In a vacuum oven this line joins the pressure gauge on the control panel to a branch fitting at the back.

Datum: the point where the tube bottoms in the rear fitting; x right, y to the back, z up.

- The rear fitting faces left, along −x.
- The gauge's fitting is at x = 2.5, y = −287, z = 13 mm and faces the back, along +y.
- Both are compression fittings for 6.35 mm tube. Their nuts reach 15.2 mm from the tube's end, which must be straight there.
- The gauge's pipe thread lets its fitting stray by about 1.4 mm along y.
- Condensed water must run back to the rear fitting; no low point in between.
- Wiring takes the space beyond x = −60 mm.
- Full vacuum inside, with water vapour; room temperature.
- 400 a year.

Water vapour and compression fittings point to stainless tube: 304, 6.35 mm outside with a 0.9 mm wall, cut, bent and passivated.

The fittings face different ways and lie almost in line, so a direct run isn't possible. The tube leaves the rear fitting to the left for 44 mm. It then runs forward for 241 mm, turns right for 46.5 mm and turns forward again into the gauge's fitting. This offset also makes the line springy: its legs bend a little when the gauge's fitting strays.

The long leg rises by 13 mm toward the gauge, about 3°, so water runs back. The other legs are level.

All three bends have a radius of 14 mm on the centre line, so one bending tool does them. The ends keep 30 and 32 mm straight, about twice what the nuts need. The tube is about 360 mm long before bending.

The model, in CadQuery:

```python
"""Gauge line."""

import cadquery as cq

WALL = 5
BACK_Y = 330
REAR_Y = BACK_Y + WALL
LEG_T = 2
SLAB = 50
SLAB_END = REAR_Y + LEG_T + SLAB
RISER_Y = SLAB_END + 10  # tubes rise in the cool gap behind the slabs
PANEL_Y = 21
ROW_Z = 473
GAUGE_X = 126.5
VALVE_OFF = 33
VALVE_X = (GAUGE_X - VALVE_OFF, GAUGE_X + VALVE_OFF)  # vacuum, vent
GAUGE_DEPTH = 22
GAUGE_NECK = 8
TUBE_D, TUBE_WALL, TUBE_R = 6.35, 0.9, 14
TUBE_BORE = TUBE_D - 2 * TUBE_WALL
NPT_4_IN = 9
FEMALE_L = 22
ELBOW_ARM = 10
TEE_ELBOW_L = 13
VALVE_FLATS = 25
CROSS_FAR = 18
CROSS_Z = 460  # it stands on the chamber's riser, lower than gauge and valves
GAUGE_TIP = -(GAUGE_DEPTH + GAUGE_NECK + NPT_4_IN + 6)
GAUGE_END_Y = PANEL_Y - GAUGE_TIP - NPT_4_IN + FEMALE_L
ELBOW_X = [x - VALVE_FLATS / 2 - TEE_ELBOW_L for x in VALVE_X]
CROSS_X, GAUGE_TAP_Y = ELBOW_X[1], RISER_Y - CROSS_FAR - TEE_ELBOW_L
GAUGE_LOOP_X, GAUGE_LOOP_Y = 80, 125  # the loop gives by as much as the pipe threads stray
GAUGE_LINE = [*[(x, GAUGE_TAP_Y, CROSS_Z) for x in (CROSS_X - ELBOW_ARM, GAUGE_LOOP_X)],
              *[(x, y, ROW_Z) for x, y in ((GAUGE_LOOP_X, GAUGE_LOOP_Y), (GAUGE_X, GAUGE_LOOP_Y), (GAUGE_X, GAUGE_END_Y))]]

points = [cq.Vector(*p) - cq.Vector(*GAUGE_LINE[0]) for p in GAUGE_LINE]
path = cq.Wire.makePolygon(points).fillet(TUBE_R)

tube = cq.Workplane("YZ").circle(TUBE_D / 2).circle(TUBE_BORE / 2).sweep(path)

result = tube
```
